- Walls of a slide-out motor starter, on a separate floor tray. Its devices come wired on a plate, lowered in from above.
- Datum: starter's middle (x), doors' face (y), bay's top seam (z).
- Tray: top z -286.5; inner faces of its lips at y 47 and 253, where it joins.
- Room: x ±197; nothing above z -10.
- Through the back: contact noses 26 x 23 at x -80, 0, 80, z -150, their base screwed at x ±40; connectors at (-164, -90), opening 18 x 90, and (170, -215), 26 x 68, screws ±53 and ±43 up and down; M12 switch at (170, -100).
- On the back: 1.7 kg transformer at (-130, -225), screws 64 x 66; cable tie at (25, -65).
- Sides, M5: device plate at z -55 and -150, y 116 left, 224 right; on the right, earth contact at y 186 and 199, z -90, and a catch's pivot at y 135, z -258.
- Front strap: screws at x ±186, z -27.
- Contacts drag with 45 N. 800 a year.

The devices come in from above and are worked from the front, so I leave both open and fold the back and sides from one 1.5 mm steel sheet. It is laser cut, bent four times, welded to the tray and then zinc plated with it.

- It is 390 mm wide, 2 mm inside the room at each side, and 270.5 mm high, with its top 4 mm below the limit.
- The back lies against the tray's rear lip. Returns of about 15 mm at the front lie behind its front lip. These laps take the welds, and the returns also stiffen the open edges and hold the strap's screws.
- The contact windows are 28 x 26 mm, to clear the noses.
- Transformer, connectors and strap use tapping screws in 3.3 mm holes, so they need no nuts.
- The catch's pivot gets a 6.4 mm hole for a clinch nut, because 1.5 mm of sheet would hold less than two turns of M5.

CAD program (build123d, mm):

```python
"""Wrapper."""

from build123d import *

SKIN_T = 1.5  # outer sheets, wrappers and guides
PLATE_T = 2  # doors, walls, shelves and mounting plates
CLEAR = {3: 3.4, 4: 4.5, 5: 5.5, 6: 6.6, 8: 9, 10: 11, 12: 13.5}  # clearance holes, ISO 273
PILOT = {2.9: 2.3, 4.2: 3.3}  # holes for tapping screws
UNIT_PITCH, TALL_PITCH = 300, 400
CLINCH_D = 6.4
SHELF_UP = 10
PHASE = 80
BLADE_DROP = 90
STAB_DROP = 150
UNIT_W = 390
UNIT_FRONT, UNIT_BACK = 45, 253
UNIT_HEAD = 14  # room over the wrapper
UNIT_SEAT = SHELF_UP + SKIN_T  # the floor's underside over the lower seam
UNIT_LIP = 14
STRAP_SCREWS = [(-186, -13), (186, -13)]
GUIDE_PLAY = 0.5
GUIDE_H = 2 * SKIN_T + UNIT_LIP + 2 * GUIDE_PLAY
PAWL_Y = 135
PAWL_UP = 14
BREAKER_Y = 102
DEVICE_Y = 210
PLATE_SCREW_DROPS = (55, 150)
TRANSFORMER_X, TRANSFORMER_DROP, TRANSFORMER_SCREWS = -130, 225, (64, 66)
CONTROL_X, CONTROL_DROP, CONTROL_SCREWS = -164, 90, (-53, 53)
OUTLET_X, OUTLET_DROP, OUTLET_SCREWS = 170, 215, (-43, 43)
POSITION_X = 170
POSITION_DROP = 100
POSITION_BUSH_D = 12
EARTH_Y = 180
EARTH_SCREW_YS = (6, 19)
MOUNT_HOLE = 6.5
LEAD_TIE = (25, 65)  # in the wrapper's back: x and drop
MOTOR_TIE_XS, MOTOR_TIE_DROP = (25, 45, 65), 305  # relay to outlet, in the tall wrapper's back
NOSE_W = 26
STAB_FIX_XS = (-PHASE / 2, PHASE / 2)
CUT = Mode.SUBTRACT


def block(xs, ys, zs, mode=Mode.ADD):
    """A box between the limits."""
    with Locations((sum(xs) / 2, sum(ys) / 2, sum(zs) / 2)):
        Box(abs(xs[1] - xs[0]), abs(ys[1] - ys[0]), abs(zs[1] - zs[0]), mode=mode)


def holes(d, points, axis="z", reach=4):
    """Holes along an axis, which reach so far to each side of their points."""
    with Locations(*points):
        Cylinder(d / 2, 2 * reach, rotation={"x": (0, 90, 0), "y": (90, 0, 0), "z": (0, 0, 0)}[axis], mode=CUT)


def prism(sketch, z0, z1, mode=Mode.ADD, draft=0):
    """A sketch extruded from z0 to z1; with draft it narrows on the way."""
    extrude(Pos(0, 0, z0) * sketch, amount=z1 - z0, taper=draft, mode=mode)


def corners(w, h=None, about=(0, 0)):
    return [(about[0] + i * w / 2, about[1] + j * (h or w) / 2) for i in (-1, 1) for j in (-1, 1)]


def folded(line, t, r=None):
    """The section of a strip t thick, folded along its middle line with inside radius r (one thickness if left out)."""
    r, points = r or t, [Vector(*p) for p in line]
    ways = [(b - a).normalized() for a, b in zip(points, points[1:])]
    normals = [Vector(-w.Y, w.X) for w in ways]
    mitres = [normals[0], *((a + b) / (1 + a.dot(b)) for a, b in zip(normals, normals[1:])), normals[-1]]
    left, right = ([p + m * side * t / 2 for p, m in zip(points, mitres)] for side in (1, -1))
    with BuildSketch() as section:
        Polygon(*right, *left[::-1], align=None)
        for k in range(1, len(points) - 1):
            inner, outer = (left, right) if ways[k - 1].cross(ways[k]).Z > 0 else (right, left)
            fillet(section.vertices().sort_by_distance(inner[k])[0], r)
            fillet(section.vertices().sort_by_distance(outer[k])[0], r + t)
    return section.sketch


def lead_ties(pitch):
    return [LEAD_TIE] + [(x, MOTOR_TIE_DROP) for x in MOTOR_TIE_XS] * (pitch == TALL_PITCH)


def plate_screws(side):
    return [(side * UNIT_W / 2, (DEVICE_Y if side > 0 else BREAKER_Y) + 14, -drop) for drop in PLATE_SCREW_DROPS]


pitch = UNIT_PITCH

x, front, back = (UNIT_W - SKIN_T) / 2, UNIT_FRONT + PLATE_T + SKIN_T / 2, UNIT_BACK - SKIN_T / 2
windows = [(k * PHASE, -STAB_DROP, NOSE_W + 2, 26) for k in (-1, 0, 1)] + [(CONTROL_X, -CONTROL_DROP, 18, 90), (OUTLET_X, -OUTLET_DROP, 26, 68)]
pilots = corners(*TRANSFORMER_SCREWS, (TRANSFORMER_X, -TRANSFORMER_DROP))
pilots += [(CONTROL_X, z - CONTROL_DROP) for z in CONTROL_SCREWS] + [(OUTLET_X, z - OUTLET_DROP) for z in OUTLET_SCREWS]
with BuildPart() as sheet:
    prism(folded([(14 - x, front), (-x, front), (-x, back), (x, back), (x, front), (x - 14, front)], SKIN_T), UNIT_SEAT + 2 * PLATE_T - pitch, -UNIT_HEAD)
    for u, z, w, h in windows:
        block((u - w / 2, u + w / 2), (back - 2, back + 2), (z - h / 2, z + h / 2), CUT)
    holes(PILOT[4.2], [(u, back, z) for u, z in pilots], "y")
    holes(PILOT[4.2], [(u, front, z - UNIT_HEAD) for u, z in STRAP_SCREWS], "y")
    holes(CLEAR[4], [(u, back, -STAB_DROP) for u in STAB_FIX_XS], "y")
    holes(MOUNT_HOLE, [(u, back, -drop) for u, drop in lead_ties(pitch)], "y")
    holes(POSITION_BUSH_D + 0.3, [(POSITION_X, back, -POSITION_DROP)], "y")
    holes(CLEAR[5], [(x, EARTH_Y + y, -BLADE_DROP) for y in EARTH_SCREW_YS], "x")
    holes(CLINCH_D, [(x, PAWL_Y, SHELF_UP + GUIDE_H + PAWL_UP - pitch)], "x")
    holes(CLEAR[5], plate_screws(-1) + plate_screws(1), "x")

result = sheet.part
```
